This is the lower half of the right frame bearing's housing on a crusher, 60 a year. Datums are the shaft's axis and the machine's middle plane.

The bearing is 360 x 120, centred 425 from the middle. It presses down with 250 kN at each turn. Below, the saddle joins a wall at 340 to 371.75, an outer plate at 495.6 to 511.45, and two ribs between them: one upright, 180 to 205 behind the axis, one leaning 20 degrees rearward and arriving about 200 ahead of it. Level flanges meet it in front and behind, 80 to 111.75 below the axis.

A cap closes it at axis height, with four M24 studs at ±45 along the shaft and ±285 across. An outer cover takes six M16 on a 420 circle, shared with the cap. The shaft, lowered in complete, carries 238 collars at 312 to 329, 339 to 345 and 355 to 361, on a 205 core. Keep dust out.

The bearing sits between wall and outer plate, so the saddle must bridge both and hand its load to them and the ribs. A weldable steel casting gives that thick, shaped bridge. It is sand-cast, welded into the frame, then milled at the joint and bored in line with its partner, so weld shrinkage doesn't spoil the bore.

Three flats, 278 from the axis, face the front rib, the wall and the upright rib. Below the bearing 98 mm of steel remain. The load spreads at 250 000 / (360 × 120) = 5.8 MPa. Drafted ears reach 315 to each side, carry the cap's studs and two dowels, and give the flanges a face to meet.

The 360 bore is open outward. Inward, a 28 mm wall holds two tongues, 6 thick, bored to 207. They stand between the shaft's collars with 1 mm round them and 2 mm beside them: a labyrinth that works only because the housing is split.

The model, in CadQuery:

```python
"""Right saddle.

The origin is on the shaft's axis in the bearing's middle, 425 from the machine's middle plane.
x points outward, y rearward and z up."""

from math import cos, radians, sin, tan
import cadquery as cq

T32 = 31.75
DRAFT, STOCK, CAST_R = 1.2, 5, 6
PITCH = {8: 1.25, 12: 1.75, 16: 2, 20: 2.5, 24: 3, 42: 4.5}
TAPPED = {8: 14, 12: 22, 16: 30}  # depth of thread under a screw
RUN_ON = 6  # thread beyond a stud's end
CAP_STUD_D = 24
COVER_SCREW_D = 16
FRAME_H = 1045
WALL_IN, RIB_W = 340, 139.7
WALL_OUT = WALL_IN + T32
RIB_OUT = WALL_OUT + RIB_W
AXIS_Z = 1125
HOUSING_R, HOUSING_IN, HOUSING_OUT = 260, 325, 525
HOUSING_X, HOUSING_HALF = (HOUSING_IN + HOUSING_OUT) / 2, (HOUSING_OUT - HOUSING_IN) / 2
EAR_Y = 315
SADDLE_R, SADDLE_FLATS = 278, (220, 270, 315)  # flats for the slanting rib, the wall and the upright rib
CAP_STUD_X = 45
CAP_STUD_Y = 285
CAP_STUD_IN = 40
LIP_W, LIP_D, GREASE_ROOM_D = 28, 207, 325  # inner wall of the housing
DOWEL_D = 16
DOWEL_L = 40
MAIN_BRG_D = 360
MAIN_BRG_W = 120
MAIN_BRG_IN = HOUSING_X - MAIN_BRG_W / 2
SHOULDER_PLAY = 0.3
HOUSING_BORES = (MAIN_BRG_D, HOUSING_OUT - MAIN_BRG_IN + SHOULDER_PLAY), (GREASE_ROOM_D, 2 * HOUSING_HALF - LIP_W), (LIP_D, 2 * HOUSING_HALF)
MAIN_COVER_PCD = 420
MAIN_COVER_SCREWS = 6
SEAL_GAP = 1
TONGUE_W = 6
TONGUE_STEP = 16
COLLAR_D = 238
LIP_TONGUES = [HOUSING_IN + LIP_W - TONGUE_W - k * TONGUE_STEP for k in (1, 0)]  # the inner faces of the housing's two tongues
LIP_GROOVES = [(COLLAR_D + 2 * SEAL_GAP, x - HOUSING_X, TONGUE_STEP - TONGUE_W) for x in LIP_TONGUES]


def polar(length, angle, start=(0, 0)):
    return start[0] + length * cos(radians(angle)), start[1] + length * sin(radians(angle))


def slope(run, angle):
    return run * tan(radians(angle))


def reach(start, angle, flat):
    """How far a line from start, about the shaft's axis, runs to the saddle's flat that faces that way."""
    normal = polar(1, flat)
    return (SADDLE_R - normal[0] * start[0] - normal[1] * start[1]) / cos(radians(flat - angle))


SHELF_Z = FRAME_H - T32 - AXIS_Z
SHELF_Y = EAR_Y + slope(SHELF_Z - STOCK, DRAFT)
SIDES = (1, -1)
CAP_STUDS = [(a * CAP_STUD_X, b * CAP_STUD_Y) for a in SIDES for b in SIDES]
CAP_DOWELS = [(0, s * CAP_STUD_Y) for s in SIDES]
MAIN_COVER_HOLES = [polar(MAIN_COVER_PCD / 2, (k + 0.5) * 360 / MAIN_COVER_SCREWS) for k in range(MAIN_COVER_SCREWS)]


def outward(x):
    """A workplane on the shaft's line, x from the bearing's middle, that faces away from the machine's middle."""
    return cq.Workplane("YZ", origin=(x, 0, 0))


def drill(body, plane, places, d, depth):
    return body.cut(plane.pushPoints(places).circle(d / 2).extrude(-depth))


def tap(body, plane, places, d, depth=None):
    depth, pitch = depth or TAPPED[d], PITCH[d]
    body = drill(body, plane, places, d, depth)
    return drill(body, plane, places, round(d - pitch, 1), depth + 3 * pitch)


def saddle_block():
    """The saddle's side view, about the shaft's axis, over the width of the housing."""
    front, sole, rear = SADDLE_FLATS
    necks = [(reach((0, SHELF_Z), 0, flat), SHELF_Z, 20) for flat in (front, rear)]
    heels = [(reach(polar(SADDLE_R, sole), 0, flat), -SADDLE_R, 60) for flat in (front, rear)]
    rounded = [(-SHELF_Y, SHELF_Z, 8), necks[0], *heels, necks[1], (SHELF_Y, SHELF_Z, 8)]
    points = [(-EAR_Y, STOCK), *[(y, z) for y, z, _ in rounded], (EAR_Y, STOCK)]
    block = cq.Workplane("YZ").polyline(points).close().extrude(HOUSING_HALF, both=True)
    for y, z, r in rounded:
        block = block.edges(cq.selectors.NearestToPointSelector((0, y, z))).fillet(r)
    return block


def between_sides(x0, x1):
    """Two sides with draft from the joint, to trim half a housing to."""
    lean = slope(EAR_Y + STOCK, DRAFT)
    return (
        cq.Workplane("XZ")
        .polyline([(x0, STOCK), (x1, STOCK), (x1 - lean, -EAR_Y), (x0 + lean, -EAR_Y)])
        .close()
        .extrude(2 * EAR_Y, both=True)
    )


def housing_casting(ears):
    """Half a ring blended into its ears, with stock on the joint and the outer face."""
    ring = (
        cq.Workplane("ZY")
        .circle(HOUSING_R)
        .extrude(2 * HOUSING_HALF, both=True)
        .intersect(between_sides(-HOUSING_HALF, HOUSING_HALF + 3 * STOCK))
    )
    ring = ring.faces("<X").edges("not %LINE").fillet(CAST_R)
    # the two long arcs where the ring leaves the sides of the ears
    return (
        ring.union(ears)
        .edges()
        .filter(lambda e: e.Length() > 2.5 * HOUSING_R and abs(e.Center().x) < RIB_OUT - HOUSING_X)
        .fillet(CAST_R)
    )


def bore_housing(body):
    """Saddle and cap are milled at the joint, then faced and bored together"""
    body = body.intersect(
        cq.Workplane("XY", origin=(0, 0, -2 * EAR_Y))
        .box(2 * HOUSING_HALF, 4 * EAR_Y, 2 * EAR_Y, centered=(True, True, False))
    )
    for d, depth in HOUSING_BORES:
        body = drill(body, outward(HOUSING_HALF), [(0, 0)], d, depth)
    for d, x, width in LIP_GROOVES:  # they leave the two tongues of the inner labyrinth
        body = drill(body, outward(x), [(0, 0)], d, width)
    return tap(body, outward(HOUSING_HALF), [at for at in MAIN_COVER_HOLES if at[1] < 0], COVER_SCREW_D)


def saddle_casting():
    ears = (
        saddle_block()
        .intersect(between_sides(WALL_IN - HOUSING_X, RIB_OUT - HOUSING_X))
        .edges()
        .filter(lambda e: abs(e.Center().x) > HOUSING_HALF / 2 and e.Center().z < 0)
        .fillet(CAST_R)
    )
    return housing_casting(ears)


def make_right_saddle():
    joint = cq.Workplane("XY")
    body = bore_housing(saddle_casting())
    body = tap(body, joint, CAP_STUDS, CAP_STUD_D, CAP_STUD_IN + RUN_ON)
    return drill(body, joint, CAP_DOWELS, DOWEL_D, DOWEL_L / 2)


result = make_right_saddle()
```
